Two limit switches of a lab jack are held by one design of bracket, one standing on a fixed plate and one hanging under it: 600 a year. Both use the same two M3 threads, 10 mm apart, tapped through the plate. The microswitch is 19.8 mm long and 6.4 mm thick, with two M2 screw holes 9.5 mm apart; its case reaches 7.3 mm beyond them toward the lever, and its solder lugs 6.9 mm the other way. At the hard stop the moving part is 25.6 mm from the plate and must find the lever 8.6 mm beyond the screw holes. The wires cross to the bracket's back, where the hanging one also holds a cable clip by an M3 screw, 21.5 mm from the plate and 6 mm to one side of the middle. Under the plate, in line with the foot, the lug of a shaft support begins 21 mm from the bracket's back.

25.6 - 8.6 puts the switch's holes 17 mm from the plate. The case then ends at 24.3 mm, so a leg of 25 mm covers it and still clears the moving part by 0.6 mm. That is a stock angle, 25 × 25 × 4 mm in 6063, sawn into 20 mm lengths; a bending tool would gain nothing.

The 4 mm leg is thick enough to tap, so switch and clip need no nuts: an M2 × 10 screw passes the 6.4 mm switch and has 3.6 mm of thread.

The foot is trimmed to 18 mm, which leaves 3 mm to the shaft support; the full 25 mm would run 4 mm into it. Its 3.4 mm holes lie 14 mm from the back, where the M3 heads just clear the switch and a key can reach them. A 13 × 4 mm slot, 6.5 mm from the plate, lets the wires through below the lugs. The clip's thread is in every bracket, used or not, so there is only one part to make. Tumbling rounds the slot's edges before anodising.

The model, in CadQuery:

```python
"""Switch bracket."""

import cadquery as cq

EDGE = 0.5
CABLE_AT = (37, -29)
CLEAR = {2.5: 2.9, 3: 3.4, 4: 4.5, 5: 5.5, 6: 6.6}  # ISO 273 clearance holes
BRACKET_X = 36
BRACKET_W = 20
BRACKET_FOOT = 18
BRACKET_T = 4
BRACKET_H, FOOT_HOLES, FOOT_HOLE_Y = 25, 10, 14
SWITCH_PITCH = 9.5
SWITCH_UP = 17  # from the plate to the switch's holes; the upright stands 0.7 above the case and guards it
WIRE_SLOT, WIRE_UP = (13, 4), 6.5  # the wires' way through the bracket
CLIP_REACH = 7
CLIP_UP = 21.5
CLIP_HOLE = (CABLE_AT[0] - CLIP_REACH - BRACKET_X, CLIP_UP)
FOOT_AT = [(s * FOOT_HOLES / 2, FOOT_HOLE_Y) for s in (-1, 1)]
SWITCH_HOLES = [(s * SWITCH_PITCH / 2, SWITCH_UP) for s in (-1, 1)]

foot = (
    cq.Workplane("XY")
    .box(BRACKET_W, BRACKET_FOOT, BRACKET_T, centered=(True, False, False))
    .edges("|Z and >Y")
    .chamfer(EDGE * 2)
    .faces(">Z")
    .workplane(origin=(0, 0, 0))
    .pushPoints(FOOT_AT)
    .hole(CLEAR[3])
)
upright = cq.Workplane("XY").box(BRACKET_W, BRACKET_T, BRACKET_H, centered=(True, False, False))
openings = (
    cq.Workplane("XZ")
    .pushPoints(SWITCH_HOLES)
    .circle(2 / 2)
    .pushPoints([CLIP_HOLE])
    .circle(3 / 2)
    .pushPoints([(0, WIRE_UP)])
    .slot2D(*WIRE_SLOT)
    .extrude(-BRACKET_T)
)
bracket = foot.union(upright).cut(openings)

result = bracket
```
